This part closes the underside of a drone's hollow port wing, 200 a year, and must feel firm under a 10 N thumb and slide over grass on landing. From the root's leading edge, measured outboard and aft in mm, the opening's corners are (0, 32), (45, 32), (481, 264), (481, 352) and (0, 302); the wing has 5 mm foam ribs every 60 mm from 65 to 425 out, a 6 mm spar tube from (7, 50) to (473, 290), and a 6 mm rod at 248 aft that ends 115 out, both with centres 2.5 mm up and laid in open grooves from below. A servo at (225, 249) needs a 75 x 41 mm way in and a receiver at (39, 108) one of 36 x 36 mm, both closed by self-adhesive film that laps 6 mm onto the skin, and the edge of a 2 mm plywood web stands along the root.

The panel is moulded in the same foam as the wing, expanded polypropylene, so the skin runs on smoothly. Most glues hold poorly on this foam, so the joint needs a primer for polypropylene or a contact glue made for it. The panel is 5 mm thick. Glued to the ribs it spans 55 mm between them and 61 mm next to the root, which I expect to give about 1 mm under a 10 N thumb; that is to be tried.

Rod and spar lie in grooves that are open below. Two ridges on the panel, 5.8 mm wide, fill these and hold the carbon up in its seat. Near the tip the wing is too thin for a ridge, so the spar lies in a shallow groove in the panel instead.

At the root the foam is thinned to 3.2 mm over the web's edge. The outline is 0.15 mm smaller than the opening, with 4 mm corners, except at the root, where it ends square and flush with the wing's foam. The two windows let servo and receiver be changed without opening the wing.

CAD program (CadQuery, mm):

```python
"""Left wing panel.

X is to starboard, Y forward, Z up. The origin lies on the aircraft's centre line, 121 inboard of the root's leading edge. The right panel is drawn first, and mirrored at the end.
"""

import math
import cadquery as cq

PLY = 2
RIB_T = 0.5
FLANK_X = 120
EDGE = 1.6  # half the trailing edge, the least that foam fills
ROOT_REFLEX, TIP_REFLEX = 2, 3  # how far the trailing edge is swept up over the leading edge
ROD_D = 6
ROD_Z = 2.5
ROD_OUT = 55
REAR_ROD_Y = -248
REAR_ROD_LONG = 170
RECEIVER_SEAT = (160, -108, -4)
RECEIVER_WINDOW = (36, 36)
ROOT_X, TIP_X = FLANK_X + RIB_T, 614
ROOT_CHORD, TIP_CHORD, TIP_NOSE_Y, TIP_RISE = 361, 151, -261, 2
FOIL_STATIONS, STRAIGHT_RUN = (0, 0.14, 0.38, 0.6, 0.8), 52  # the stations divide the curved part
FOIL = {1: ((0.034, 0.059, 0.086, 0.045), 0.04), -1: ((0.031, 0.038, 0.062, 0.03), 0.085)}  # a reflexed section: heights in chords, and the slope of the straight run
WING_WALL, WEB_LIP = 5, 3.2  # the skins, and what is left of them over the edge of the root web
TIP_RIB_T = 5
SPAR_FROM, SPAR_TO = (128, -49.5, ROD_Z), (594, -290, ROD_Z)
WEB_X, WEB_FROM, WEB_TO = ROOT_X + RIB_T + PLY, -35, -256  # its outer face
WING_PANEL = [(116, -32), (166, -32), (602, -264), (602, -352), (116, -302)]
SERVO_WINDOW = (75, 41)
SERVO_WINDOW_X = 345.5
SERVO_Y = -256
SERVO_OFFSET = 7.25


def chord_line(x):
    """Leading edge y, trailing edge y and their heights at a place along the span."""
    f = (x - ROOT_X) / (TIP_X - ROOT_X)
    nose, rise = TIP_NOSE_Y * f, TIP_RISE * f
    return nose, nose - ROOT_CHORD - (TIP_CHORD - ROOT_CHORD) * f, rise, rise + ROOT_REFLEX + (TIP_REFLEX - ROOT_REFLEX) * f


def straight_run(x, y, way=1):
    """The point (y, z) on the flat rear part of the upper (way 1) or lower surface."""
    _, tail, _, tail_z = chord_line(x)
    return y, tail_z + way * (EDGE + FOIL[way][1] * (y - tail))


def nose_curve(x, way):
    """The control points (y, z) of the curved part, from the leading edge back."""
    nose, tail, nose_z, tail_z = chord_line(x)
    chord = nose - tail
    back = lambda f: nose - (chord - STRAIGHT_RUN) * f
    curved = [(back(f), nose_z + (tail_z - nose_z) * f + way * chord * h) for f, h in zip(FOIL_STATIONS, FOIL[way][0])]
    return [(nose, nose_z), *curved, *[straight_run(x, back(f), way) for f in (FOIL_STATIONS[-1], 1)]]


def foil(x):
    upper, lower, tail = nose_curve(x, 1), nose_curve(x, -1), chord_line(x)[1]
    return (
        cq.Workplane("YZ", origin=(x, 0, 0))
        .bezier(upper)
        .lineTo(*straight_run(x, tail, 1))
        .lineTo(*straight_run(x, tail, -1))
        .lineTo(*lower[-1])
        .bezier(lower[::-1])
        .wire()
        .val()
    )


def wing_skin(inner=ROOT_X + RIB_T, outer=TIP_X - TIP_RIB_T):
    return cq.Workplane(obj=cq.Solid.makeLoft([foil(inner), foil(outer)], True))


def channel(start, end, wide, level, height=-30):
    """A round-ended bar from the roof down. Kept out of the hollow it leaves a ridge on the panel; turned over, it cuts the groove near the tip."""
    dx, dy = end[0] - start[0], end[1] - start[1]
    return (
        cq.Workplane(origin=((start[0] + end[0]) / 2, (start[1] + end[1]) / 2, level))
        .slot2D(math.hypot(dx, dy) + wide, wide, math.degrees(math.atan2(dy, dx)))
        .extrude(height)
    )


def web_groove():
    return cq.Workplane(origin=(FLANK_X, WEB_TO - 0.2, -20)).box(
        WEB_X + 0.1 - FLANK_X, WEB_FROM - WEB_TO + 0.4, 45, centered=False
    )


def raised_wing(height):
    return wing_skin(110, 620).translate((0, 0, height))


WING_WINDOWS = {"servo": ((SERVO_WINDOW_X, SERVO_Y + SERVO_OFFSET), SERVO_WINDOW), "receiver": (RECEIVER_SEAT[:2], RECEIVER_WINDOW)}


def wing_window(name):
    at, size = WING_WINDOWS[name]
    return cq.Workplane(origin=(*at, -30)).rect(*size).extrude(36).edges("|Z").fillet(1)


def spar(x):
    f = (x - SPAR_FROM[0]) / (SPAR_TO[0] - SPAR_FROM[0])
    return x, SPAR_FROM[1] + (SPAR_TO[1] - SPAR_FROM[1]) * f


def make_right_wing_panel():
    """Its two ridges fill the grooves under the rear rod and the spar; toward the tip the spar lies in a shallow groove."""
    bed = ROD_Z - ROD_D / 2 - 0.05
    rod_end = ROOT_X - ROD_OUT + REAR_ROD_LONG
    hollow = (
        raised_wing(WING_WALL)
        .union(web_groove().intersect(raised_wing(WEB_LIP)))
        .cut(channel(spar(172), spar(480), ROD_D - 0.2, bed))
        .cut(channel((WEB_X + 4, REAR_ROD_Y), (rod_end - 4, REAR_ROD_Y), ROD_D - 0.2, bed))
        .union(channel(spar(490), SPAR_TO, ROD_D, bed, 30))
    )
    panel = (
        cq.Workplane(origin=(0, 0, -30))
        .polyline(WING_PANEL)
        .close()
        .offset2D(-0.15)
        .extrude(36)
        .edges("|Z")
        .fillet(4 - 0.15)
    )
    for name in WING_WINDOWS:
        panel = panel.cut(wing_window(name))
    return panel.intersect(wing_skin()).cut(hollow)


result = make_right_wing_panel().mirror("YZ")
```
